Design a hub that fixes an encoder ring to a slowly turning tube and passes the tube's side load to a bearing.

- Datum: front face of a snap ring on the tube; distances run rearward.
- Tube: stainless, 22 mm outside. The snap ring is 24.7 mm across and 1.2 mm thick, and must be kept from springing out. A flat at radius 10.6 mm, centred at 4.5 mm, takes an M3 × 3 set screw, limited to 0.12 Nm because the wall is thin.
- Encoder ring: 29.5 × 44 mm, 1.5 mm thick, its back at 1.2 mm, bonded.
- A motor-speed cup surrounds the ring: 47 mm bore, floor 0.6 mm ahead of the datum.
- Circuit board: 28 mm bore, from 4.2 to 5.8 mm, fitted after the hub.
- Bearing: 25 × 32 × 4 mm, from 10.7 to 14.7 mm, carrying 250 N; it must slide on over the hub.
- A seal starts at 15.7 mm.
- 1,000 a year.

The ring's height must repeat without setting, so the hub stops against the snap ring. A recess of 25 mm, 1.2 mm deep, fits over that ring with 0.15 mm a side and shuts it into its groove.

A 44 mm disc backs the encoder ring and a 29.46 mm spigot centres it. The disc clears the cup by 1.5 mm. Behind it a 27 mm boss passes the board with 0.5 mm a side and gives the set screw 2.5 mm of thread. The board's bore surrounds the screw, so it is tightened before the board goes on.

The last 4.5 mm is turned to 24.985 mm, with a chamfer, so the bearing slides on. The wall there is 1.5 mm. The bearing isn't pushed against the boss, which ends 0.5 mm short of it.

Stainless 303 cuts freely, suits the stainless tube and holds a short thread better than aluminium. Bore, spigot and bearing seat are turned in one chucking, so ring and bearing run true to the bore.

The part in build123d (millimetres):

```python
"""Output encoder hub. Stops on the tube's snap ring, which sets its reading gap. Its set screw, on the tube's flat, is tightened before the board goes on. z runs rearward, and the snap ring's front face, the datum, is at z = 83.8."""

from math import cos, radians, sin
from build123d import *

SLIP = 0.03                     # on the diameter of the bore over the tube; half of it comes off the bearing's seat
BOND = 0.04                     # on the diameter of a bonded seat
EDGE = 0.3
LEAD = 0.5
PORT_ANGLE = 238
TUBE_D = 22
TAIL_BORE = 25
TAIL_W = 4
TAIL_Z = 94.5
TRACK_Z = 85
OUTPUT_TRACK_BORE = 29.5
OUTPUT_TRACK_D = 44
DISC_Z = 83.8
HUB_BOSS_D = 27
SET_SCREW_Z = 88.3
STOP_T = 1.2
STOP_ROOM_D = 25


def polar(radius, angle):
    return radius * cos(radians(angle)), radius * sin(radians(angle))


def contour(corners):
    """Points (radius, z) of a turned contour. A corner is (diameter, z), or (diameter, z, chamfer)."""
    points = []
    for k, (d, z, *broken) in enumerate(corners):
        here = Vector(d / 2, z)
        if not broken:
            points.append((here.X, here.Y))
            continue
        for other in (corners[k - 1], corners[(k + 1) % len(corners)]):
            point = here + (Vector(other[0] / 2, other[1]) - here).normalized() * broken[0]
            points.append((point.X, point.Y))
    return points


def section(corners):
    """The half section of a turned piece."""
    with BuildSketch(Plane.XZ) as half:
        with BuildLine():
            Polyline(contour(corners), close=True)
        make_face()
    return half.sketch


def radial(radius, z):
    """A plane on the set screw's line, facing outward, with its x along the axis."""
    return Plane((*polar(radius, PORT_ANGLE), z), x_dir=(0, 0, 1), z_dir=(*polar(1, PORT_ANGLE), 0))


OUTPUT_HUB = [(STOP_ROOM_D, DISC_Z), (OUTPUT_TRACK_D, DISC_Z, EDGE), (OUTPUT_TRACK_D, TRACK_Z), (OUTPUT_TRACK_BORE - BOND, TRACK_Z),
              (OUTPUT_TRACK_BORE - BOND, TRACK_Z + 1.2, EDGE), (HUB_BOSS_D, TRACK_Z + 1.2), (HUB_BOSS_D, TAIL_Z - LEAD, EDGE),
              (TAIL_BORE - SLIP / 2, TAIL_Z - LEAD), (TAIL_BORE - SLIP / 2, TAIL_Z + TAIL_W, LEAD), (TUBE_D + SLIP, TAIL_Z + TAIL_W, EDGE),
              (TUBE_D + SLIP, DISC_Z + STOP_T, EDGE), (STOP_ROOM_D, DISC_Z + STOP_T)]

with BuildPart() as part:
    revolve(section(OUTPUT_HUB), Axis.Z)
    with BuildSketch(radial(0, SET_SCREW_Z)):
        Circle(3 / 2)
    extrude(amount=HUB_BOSS_D / 2 + 1, mode=Mode.SUBTRACT)

result = part.part
```
